Riggers hoist a 2 t steel pedestal section by two of these lugs, set opposite each other on the sloping lid that closes its drum. Each is welded to the lid's flat top, between a leaning pipe that reaches 483 mm to each side of the pedestal's axis and the lid's edge at 756 mm. The shackle has a 35 mm pin and a 50 mm jaw. The slings hang plumb from a spreader beam, with about 10 kN on each lug. When the section is tipped on its edge, one lug is pulled outward from the pedestal's axis with up to 10 kN. The pair serves one pedestal a year and stays on it, indoors.

The outward pull decides the thickness, because it bends the lug across its flat. The hole sits 60 mm above the weld, so the moment is 10 kN x 60 mm = 600 N m. A foot 100 mm wide and 20 thick has a modulus of 6,670 mm³ and sees 90 MPa, well inside S355.

The 100 mm width leaves 30 mm of plate on each side of the hole. The 40 mm hole passes the 35 mm pin freely. Above it remain 20 mm of plate: 10 kN over two shear planes of 20 x 20 mm is 13 MPa.

It is a flat profile cut from plate, hole included, with the top corners rounded to 30 mm. The bottom edge stays straight and square for the weld.

The pair stands on the lid because it couldn't safely hoist the section from the ledge of the bottom ring, outside the drum. The section's centre of gravity lies about 420 mm above the ring's top, which is some 360 mm above where the holes would be, so the section would roll over between its slings. Its upper flange would also overhang one lug's hole by about 15 mm, so that sling couldn't hang plumb. On the lid the lugs stand 690 mm to each side of the pedestal's axis, square to the way the pipe above leans, with their flats facing outward. The holes lie about 160 mm above the centre of gravity and nearly plumb over it, and the slings clear the flange.

The lid slopes by 12°, and each lug stands square to it. A plumb sling therefore also bends the lug along its width, with 10 kN x sin 12° x 60 mm = 125 N m. The modulus that way is 33,300 mm³, so this is only 4 MPa.

The model, in OpenSCAD:

```openscad
// Lifting lug, drawn lying flat: y runs up from the weld, z through the plate.

$fn = 96;

wide = 100;
high = 100;
t = 20;
r = 30;
hole = 40;
hole_z = 60;

eps = 0.01;

module outline() {
    hull() {
        translate([-wide / 2, 0])
            square([wide, high - r]);
        for (x = [-1, 1] * (wide / 2 - r))
            translate([x, high - r])
                circle(r);
    }
}

module holes(points, d, z0, z1) {
    for (p = points)
        translate([p[0], p[1], z0 - eps])
            cylinder(d = d, h = z1 - z0 + 2 * eps);
}

difference() {
    linear_extrude(t)
        outline();
    holes([[0, hole_z]], hole, 0, t);
}
```
